When the breaker opens under load, these pull the arc away from the contacts, split it and cool it. Eight are stacked at 4 mm pitch in each of three chutes, so we need 2.4 million a year.

Datum is the chute's centre, x pointing away from the contact arm's pivot. Two insulating side walls, 1 mm thick and 23.6 mm long, have inner faces 16.4 mm apart. They must carry the plates. You may change them to suit, but their material is weak, so don't leave thin places in it. The moving contact enters from the -x side and travels up through the stack. Its tip is 5 mm wide, with corners rounded to 0.8 mm, and reaches x = 2.5 when a fault throws it up; the arm behind it is 3 mm wide and reaches x = 2.4. Plates must not touch it or each other.

The plate has to be magnetic to draw the arc in, and at 2.4 million a year it should cost one press stroke. That means 1.2 mm DC01, blanked and zinc plated. At 4 mm pitch it leaves gaps of 2.8 mm.

A notch open toward the contact lets the tip pass with more than 0.8 mm on each side. It then narrows to a point 0.8 mm off centre. Turning every second plate over puts these points alternately left and right.

Two tabs on each side, 2.9 mm wide, pass through the walls and are staked to heads 4 mm wide and 0.6 mm high, so no other fastener is needed. The tabs sit at x = -7.1 and 1.9 on one side, and at 7.1 and -1.9 on the other. With alternate plates turned over, the holes in each wall are staggered, and 2.3 mm of wall remains between 3.2 mm holes. In line there would be only 0.8 mm.

CAD program (FreeCAD, mm):

```python
"""Arc plate, drawn as staked. It is blanked with straight tabs, TAB_W wide, that stand about 0.83 mm out of the side wall to form the heads."""

import math

import FreeCAD as App
import Part
from FreeCAD import Vector

CHEEK_T = 1
PLATE_T = 1.2
PLATE_HALF = 8.2
TABS = (-7.1, 1.9)
TAB_W = 2.9
STAKE_W = 4
STAKE_H = 0.6


def arc_plate_outline(end_w, end_h):
    """A notched plate with two tabs a side; the tabs end end_w wide and end_h beyond the cheek."""
    out = PLATE_HALF + CHEEK_T
    half = [(TAB_W / 2, PLATE_HALF), (TAB_W / 2, out), (end_w / 2, out), (end_w / 2, out + end_h)]
    tabs = [(x + s * dx, y) for x in TABS[::-1] for s in (1, -1) for dx, y in half[::s]]
    return [(10.5, PLATE_HALF, 0.6), *tabs, (-11, PLATE_HALF, 1), (-11, 4.3, 1), (2, 3.6, 2), (7, 0.8, 1), (2, -3.6, 2), (-11, -4.3, 1), (-11, -PLATE_HALF, 1),
            *[(-x, -y) for x, y in tabs], (10.5, -PLATE_HALF, 0.6)]


def sketch(corners, z):
    """A face at height z; a corner's third number is its fillet radius."""
    points = [Vector(c[0], c[1], z) for c in corners]
    edges = []
    last = points[-1]
    first = None
    for i, (x, y, *r) in enumerate(corners):
        p = points[i]
        start = end = p
        arc = None
        if r:
            radius = r[0]
            a = (points[i - 1] - p).normalize()
            b = (points[(i + 1) % len(points)] - p).normalize()
            angle = a.getAngle(b) / 2
            length = radius / math.tan(angle)
            start = p + a * length
            end = p + b * length
            middle = p + (a + b).normalize() * (radius / math.sin(angle) - radius)
            arc = Part.Arc(start, middle, end).toShape()
        if first is None:
            first = start
        else:
            edges.append(Part.LineSegment(last, start).toShape())
        if arc:
            edges.append(arc)
        last = end
    edges.append(Part.LineSegment(last, first).toShape())
    return Part.Face(Part.Wire(edges))


corners = arc_plate_outline(STAKE_W, STAKE_H)
t = PLATE_T

result = sketch(corners, -t / 2).extrude(Vector(0, 0, t))
Part.show(result)
```
